- 1,600 a year, four per machine.
- Carries one ball bearing on which the sliding yoke of a workshop bearing heater runs, and sets that bearing's height by up to 1 mm either way. The height is set at assembly, and again whenever the yoke's seats are reground.
- Datum: the inner face of the cast cheek that holds it.
- Bearing 6000: bore 10 mm, 26 mm outside, 8 mm wide. Its middle plane is 5.75 mm in front of the datum. Its inner ring is 15.1 mm across at the shoulder, and the outer ring must turn freely.
- Cheek: a reamed 8 H7 hole through 15.75 mm of wall. It is open to the outside, where the height is set and nothing may stand out.
- An M5 set screw in the cheek meets the hole from the side, 6.75 mm behind the datum.
- Worst load: 283 N across the bearing, with the yoke fully open.

Height is set by turning the axle, so its 7.97 mm shank sits 1 mm off the axis of the bearing seat. Seat and collar are turned from bar. The shank follows in jaws bored off centre, and the seat is ground to 10.01 mm for a k6 fit.

The collar is 13 mm across, so it touches only the inner ring. Its 1.75 mm thickness puts the bearing's middle 5.75 mm from the cheek. There, 283 N × 5.75 mm gives 1.63 N·m, or 33 MPa in the shank.

42CrMo4 is stronger than that needs. Harder than mild steel, it also resists the set screw's point, whose dent would pull a fine readjustment back to the old place.

The shank is 13 mm long and ends 2.75 mm inside the cheek. A slot 1.5 mm wide and 2 mm deep in its end takes a screwdriver, and lies clear of the set screw.

The part in FreeCAD (millimetres):

```python
"""Roller axle. An eccentric, turned by its slot and locked by a set screw. z = 0 is the free end of the bearing seat, on the seat's axis;
z points to the cheek, whose inner face is at z = 9.75, and x lies level."""

import FreeCAD as App
import Part
from FreeCAD import Vector

LEG = 70
RAIL_WEB = 5.5
TRACK_Y = LEG / 2 + RAIL_WEB
ROLLER_BORE = 10
ROLLER_W = 8
ROLLER_Y = TRACK_Y + 1
CHANNEL_Y = 51.25
AXLE_D, AXLE_LENGTH, AXLE_COLLAR_D = 8, 13, 13
AXLE_COLLAR = CHANNEL_Y - ROLLER_Y - ROLLER_W
AXLE_SHANK, AXLE_SEAT, AXLE_SLOT = AXLE_D - 0.03, ROLLER_BORE + 0.01, (1.5, 2)
ECCENTRIC = 1  # drawn in the middle of its range

top = ROLLER_W + AXLE_COLLAR + AXLE_LENGTH

seat = Part.makeCylinder(AXLE_SEAT / 2, ROLLER_W)  # shaft seat 6000, k6
collar = Part.makeCylinder(AXLE_COLLAR_D / 2, AXLE_COLLAR, Vector(0, 0, ROLLER_W))
shank = Part.makeCylinder(AXLE_SHANK / 2, AXLE_LENGTH, Vector(-ECCENTRIC, 0, ROLLER_W + AXLE_COLLAR))
axle = seat.multiFuse([collar, shank]).removeSplitter()

rims = [e for e in axle.Edges if min(abs(e.CenterOfMass.z), abs(e.CenterOfMass.z - top)) < 1e-4]
axle = axle.makeChamfer(0.6, rims)

slot_width, slot_depth = AXLE_SLOT
slot = Part.makeBox(AXLE_COLLAR_D, slot_width, slot_depth,
                    Vector(-AXLE_COLLAR_D / 2, -slot_width / 2, top - slot_depth))
axle = axle.cut(slot)

result = axle
Part.show(result)
```
